Closes the back of a chuck's scroll cavity. Distances are behind the rim face it lies on, and radii are from the chuck's axis.

- Rim: 900 mm outside, twelve M8 threads at 435 mm radius, every 30°, the nearest 15° from a pinion.
- A hub of 690 mm diameter stands through the middle.
- A 2 mm bronze washer, up to 378 mm radius, runs against the front. It keeps a 30 kg scroll with only 0.2 mm of end play. In work the scroll is pushed the other way.
- Two opposite pinions lie radially, axes at 21 mm. Their shafts are 22 mm thick up to 387 mm radius, and their teeth are 66.4 mm across, from 390 to 420 mm.
- Beyond each pinion a boss, 116 mm wide, rises from the rim at 426 mm radius and outward.
- A hood over each pinion needs two M8 threads, 404 mm out along the pinion's line and 47.5 mm to either side of it.
- 30 needed a year.

The load is little more than the scroll's weight, so a flat plate is enough. S355 is laser cut, which gives the outline and the twelve 9 mm holes in one step with no tooling.

The pinion shafts set the thickness. Their near side lies at 21 − 11 = 10 mm, so a full 10 mm plate would touch. I grind the front until 9.6 mm remain. That clears the shafts by 0.4 mm and gives the washer a flat face to hold the end play.

The teeth cannot pass over the plate, so an opening 74 mm wide starts at 384 mm radius and leaves 3.8 mm on each side. Farther out it widens to clear the boss by 0.5 mm. A band of 38.6 mm stays whole inside each opening. The bore is 690.8 mm, the outside 894 mm. Four M8 threads take the hoods. The ring is blackened against rust.

The part in build123d (millimetres):

```python
"""Rear ring. z = 0 is its back, and z grows to the front: the face that lies on the rim is at z = RING_T."""

from math import cos, radians, sin
from build123d import *

PINIONS = (90, 270)
FACE_R = 450
HUB_R = 345
CAVITY_R = 426
BOSS_W = 116
SCREWS = {6: (1, 6.6, 11, 10, 5), 8: (1.25, 9, 14, 13, 6), 12: (1.75, 13.5, 20, 18, 10), 16: (2, 17.5, 26, 24, 14)}
GEAR_ROOM_W = 74
GEAR_ROOM_FROM = 384
GEAR_ROOM_CORNER = 8
CAP_SCREWS = [(404, 47.5), (404, -47.5)]
RING_R, RING_BORE_R, RING_T, RING_GAP = 447, HUB_R + 0.4, 9.6, 0.5  # 10 mm plate, ground flat toward the scroll
RING_SCREW_R = 435
RING_ANGLES = range(15, 360, 30)


def polar(r, angle):
    return r * cos(radians(angle)), r * sin(radians(angle))


def turned(point, angle):
    x, y = point
    return x * cos(radians(angle)) - y * sin(radians(angle)), x * sin(radians(angle)) + y * cos(radians(angle))


def facing(z, way=1, at=(0, 0)):
    """A plane across the bore axis that looks to the front (1) or to the back (-1)."""
    return Plane((*at, z), x_dir=(1, 0, 0), z_dir=(0, 0, way))


def holes(points, z, way=1):
    return Locations([facing(z, way, p) for p in points])


def each(points, angles):
    return [turned(p, a) for a in angles for p in points]


def circle_of(r, angles):
    return [polar(r, a) for a in angles]


def band(r0, r1, y0, y1):
    """The part of a ring that lies along +x between two parallels."""
    with BuildSketch() as sketch:
        Circle(r1)
        Circle(r0, mode=Mode.SUBTRACT)
        with Locations((r1, (y0 + y1) / 2)):
            Rectangle(2 * r1, y1 - y0, mode=Mode.INTERSECT)
    return sketch.sketch


def rear_ring_outline():
    notch = band(CAVITY_R - RING_GAP, FACE_R, -BOSS_W / 2 - RING_GAP, BOSS_W / 2 + RING_GAP)
    with BuildSketch() as outline:
        Circle(RING_R)
        Circle(RING_BORE_R, mode=Mode.SUBTRACT)
        for angle in PINIONS:
            add(notch, rotation=angle, mode=Mode.SUBTRACT)
        with PolarLocations(GEAR_ROOM_FROM, len(PINIONS), PINIONS[0]):
            RectangleRounded(FACE_R, GEAR_ROOM_W, GEAR_ROOM_CORNER, align=(Align.MIN, Align.CENTER), mode=Mode.SUBTRACT)
        with Locations(circle_of(RING_SCREW_R, RING_ANGLES)):
            Circle(SCREWS[8][1] / 2, mode=Mode.SUBTRACT)
    return outline.sketch


with BuildPart() as ring:
    extrude(rear_ring_outline(), RING_T)
    with holes(each(CAP_SCREWS, PINIONS), RING_T):
        Hole(8 / 2)

result = ring.part
```
